This upright carries the port end of a boat's stern rail and gives a mooring hook, up to 16 mm thick, a place above it.

Datum: the transom's aft face, the centreline and the keel; x aft, y to starboard, z up. The transom has two 6.6 mm holes at y = −200, z = 130 and 166. The rail is 18 mm across, with its axis at x = 32, z = 279. Its end face is at y = −219.5 and is tapped M5.

The deck's stern overhangs the transom by up to 7.6 mm from z = 196 up. The fender's end lies just outboard, at y = −223, from z = 183 to 227. Nothing may stand more than 60 mm behind the transom.

Someone lifting the stern by the rail puts 170 N upward on this side. The moored boat pulls aft with up to 90 N. Outdoors, fresh water, 100 a year.

One bent plate does it: a foot on the transom and an arm standing aft. I laser cut it from 3 mm 316, bend it once, then tumble and passivate it. It needs no weld and no paint that a hook would chip.

The arm lies between y = −222.5 and −219.5, so the rail butts on its inner face and the fender's end just clears it. The foot turns 34 mm inboard over both bolts and is 64 mm high. Above z = 180 the arm starts 19 mm behind the transom and so clears the deck by 11 mm.

The rail's screw has a 5.5 mm hole. An 18 mm eye at z = 302 takes the hook. The arm ends 51 mm behind the transom.

The mooring pull is the harder load. 90 N acting 186 mm above the foot's lower edge puts about 310 N on the upper bolt. With 50 mm of foot sharing it, the bend sees about 80 MPa, well below the steel's yield.

The part in CadQuery (millimetres):

```python
"""Port stern post. Here the transom's aft face lies at x = 1599; y and z run from the centreline and the keel."""

import cadquery as cq

LENGTH = 1650
BEAM = 325
STERN_X = 1606
HULL_END = STERN_X - 7  # short of the deck's round corners
PLATE_T, BEND_R = 3, 3
STERN_POST_Y, STERN_EYE, STERN_EYE_R, STERN_EYE_D, STERN_RAIL = 221, (1634, 302), 16, 18, (1631, 279)
STERN_FOOT_Z, STERN_FOOT_W, STERN_BOLT_Z, STERN_BOLT_IN = (116, 180), 34, (130, 166), 21
CLEAR = {2.9: 3.2, 3: 3.4, 4: 4.5, 4.2: 4.5, 5: 5.5, 6: 6.6}  # clearance holes


def make_port_stern_post():
    face, outer = HULL_END, -(STERN_POST_Y + PLATE_T / 2)
    inner = outer + PLATE_T
    (x, z), (low, high) = STERN_EYE, STERN_FOOT_Z
    height = z + 2 * STERN_EYE_R
    plate = (
        cq.Workplane("XY")
        .polyline([
            (LENGTH + 5, outer),
            (face, outer),
            (face, outer + STERN_FOOT_W),
            (face + PLATE_T, outer + STERN_FOOT_W),
            (face + PLATE_T, inner),
            (LENGTH + 5, inner),
        ])
        .close()
        .extrude(height)
        .edges(cq.selectors.NearestToPointSelector((face + PLATE_T, inner, height / 2)))
        .fillet(BEND_R)
        .edges(cq.selectors.NearestToPointSelector((face, outer, height / 2)))
        .fillet(BEND_R + PLATE_T)
    )
    side = (
        cq.Workplane("XZ")
        .moveTo(x - STERN_EYE_R, z)
        .lineTo(x - STERN_EYE_R, high)
        .lineTo(face - 5, high)
        .lineTo(face - 5, low)
        .lineTo(x - 8, low)
        .lineTo(x + STERN_EYE_R, high)
        .lineTo(x + STERN_EYE_R, z)
        .threePointArc((x, z + STERN_EYE_R), (x - STERN_EYE_R, z))
        .close()
        .extrude(BEAM)
        .edges(cq.selectors.NearestToPointSelector((x - 8, -BEAM / 2, low)))
        .fillet(10)
        .edges(cq.selectors.NearestToPointSelector((x - STERN_EYE_R, -BEAM / 2, high)))
        .fillet(3)
    )
    eyes = (
        cq.Workplane("XZ")
        .pushPoints([STERN_EYE])
        .circle(STERN_EYE_D / 2)
        .pushPoints([STERN_RAIL])
        .circle(CLEAR[5] / 2)
        .extrude(BEAM)
    )
    bolts = (
        cq.Workplane("YZ", origin=(face - 1, 0, 0))
        .pushPoints([(-(STERN_POST_Y - STERN_BOLT_IN), bolt_z) for bolt_z in STERN_BOLT_Z])
        .circle(CLEAR[6] / 2)
        .extrude(PLATE_T + 2)
    )
    return plate.intersect(side).cut(eyes).cut(bolts)


result = make_port_stern_post()
```
